Where a hob tap is clamped to its gas rail, gas crosses from a port in the tube into the tap. This seal closes the joint.

- Tap side: a round recess, 10.5 mm across, with a flat floor.
- Rail side: a 16 mm tube lying across the recess. It seats on the tap's metal, with its axis 10.5 mm from the recess floor, so the nearest point of its surface is 2.5 mm away.
- A 5 mm pin, bored for the gas, stands in the middle of the recess and enters the tube's port.
- The seal must stay in its recess while the tap is offered up to the tube.
- Natural gas, tight at 150 mbar for the life of the hob, in a warm case.
- 240,000 a year.

One face of the joint is flat and the other is a cylinder, so a plain O-ring would be crushed at two places and loose at two others. The seal is a ring with a flat foot and a top hollowed to the tube's 16 mm diameter. It is compression moulded in FKM rubber, which stands gas and heat.

Free, it is 3.15 mm high at its lowest and about 5.2 mm at its highest. The tube presses it down by 0.65 mm everywhere, a squeeze of 21 % at the low places and 13 % at the high ones. As the tube seats on metal, the screws cannot crush it further.

The outside is 10.7 mm, slightly larger than the recess, so it holds itself in. The 7.2 mm bore leaves 1.1 mm round the pin into which the squeezed rubber can spread.

The model, in CadQuery:

```python
"""Saddle seal."""

import cadquery as cq

SEAL_Y = -11.5
SEAL_D = 10.5
SPIGOT_D = 5
RAIL_D = 16
RAIL_OFFSET = 22

reach = RAIL_OFFSET + SEAL_Y
rail = (
    cq.Workplane("YZ", origin=(0, 0, reach + 0.65))
    .circle(RAIL_D / 2)
    .extrude(SEAL_D, both=True)
)

result = (
    cq.Workplane("XY")
    .circle((SEAL_D + 0.2) / 2)
    .circle((SPIGOT_D + 2.2) / 2)
    .extrude(6)
    .cut(rail)
)
```
